Background: a clock face under four hands, lying on the floor of a round white recess.

Requirements, with heights from that floor:
- The recess is 74.9 across at the floor. A key at three o'clock, 3 wide, stands 0.7 in from its wall, and twelve must stay upright.
- The floor has an 8.4 hole in the middle. The alarm hand's collar, 5.32 across, turns there and comes down to 0.42.
- The alarm hand's blade sweeps at 1.32 and must not touch.
- The hands reach 18 (alarm), 19.5 (hour), 24.5 (seconds) and 34 (minute). Minutes and hours must be marked where the hour and seconds hands can be read against them.
- Indoors, behind a lens, no load. 20,000 a year at low cost.

A flat disc is all this needs, so I die-cut it from 0.8 white ABS sheet. Double-sided tape, 0.1 thick, holds it to the floor; loose, it would tip forward onto the alarm hand, since the clock stands upright. That leaves 1.32 - 0.8 - 0.1 = 0.42 under the alarm hand's blade.

It is 74.4 across, which gives about 0.25 of play all round. A notch 3.2 wide and 0.8 deep takes the key. The 6.4 centre hole clears the alarm collar by 0.54 and covers the floor's larger hole.

The track of 60 ticks starts at radius 19.7, just beyond the hour hand's tip, and the seconds hand crosses it. Minute ticks are 1.7 x 0.45; the twelve hour ticks are 2.8 x 1, so they stand out without numerals. A vee cutter engraves them. The deepest is 0.475, which leaves 0.32 of sheet. They read by shadow, not by colour.

CAD program (FreeCAD, mm):

```python
"""Dial."""

import FreeCAD as App
import Part
from FreeCAD import Vector

PLAY = 0.2
DIAL_D, DIAL_T, DIAL_HOLE = 74.4, 0.8, 6.4  # cut from sheet; a little small, to lie within the recess
KEY_W, KEY_DEEP = 3, 0.8  # a notch in the dial's rim at three o'clock keeps twelve upright
TICKS, HOURS, TICK_R, TICK_FLAT = 60, 12, 19.7, 0.05
MINUTE_TICK, HOUR_TICK = (1.7, 0.45), (2.8, 1)  # length, width

Z = Vector(0, 0, 1)


def make_tick(length, width):
    """The groove of one tick, at twelve o'clock."""
    depth = (width - TICK_FLAT) / 2
    bottom = DIAL_T - depth
    start, end = TICK_R + width / 2, TICK_R + length - width / 2
    section = Part.makePolygon([
        Vector(-TICK_FLAT / 2, start, bottom),
        Vector(TICK_FLAT / 2, start, bottom),
        Vector(width / 2, start, DIAL_T),
        Vector(-width / 2, start, DIAL_T),
        Vector(-TICK_FLAT / 2, start, bottom),
    ])
    groove = Part.Face(section).extrude(Vector(0, end - start, 0))
    outer = Part.makeCone(TICK_FLAT / 2, width / 2, depth, Vector(0, end, bottom), Z, 180)
    inner = outer.rotated(Vector(0, TICK_R + length / 2, 0), Z, 180)
    return groove.fuse([outer, inner]).removeSplitter()


dial = Part.makeCylinder(DIAL_D / 2, DIAL_T)
dial = dial.cut(Part.makeCylinder(DIAL_HOLE / 2, DIAL_T))
dial = dial.cut(
    Part.makeBox(2 * KEY_DEEP, KEY_W + PLAY, DIAL_T, Vector(DIAL_D / 2 - KEY_DEEP, -(KEY_W + PLAY) / 2, 0))
)

# engraved as right-angled vees
minute_tick, hour_tick = make_tick(*MINUTE_TICK), make_tick(*HOUR_TICK)
ticks = []
for k in range(TICKS):
    tick = minute_tick if k % (TICKS // HOURS) else hour_tick
    ticks.append(tick.rotated(Vector(0, 0, 0), Z, 360 * k / TICKS))

result = dial.cut(ticks)
Part.show(result)
```
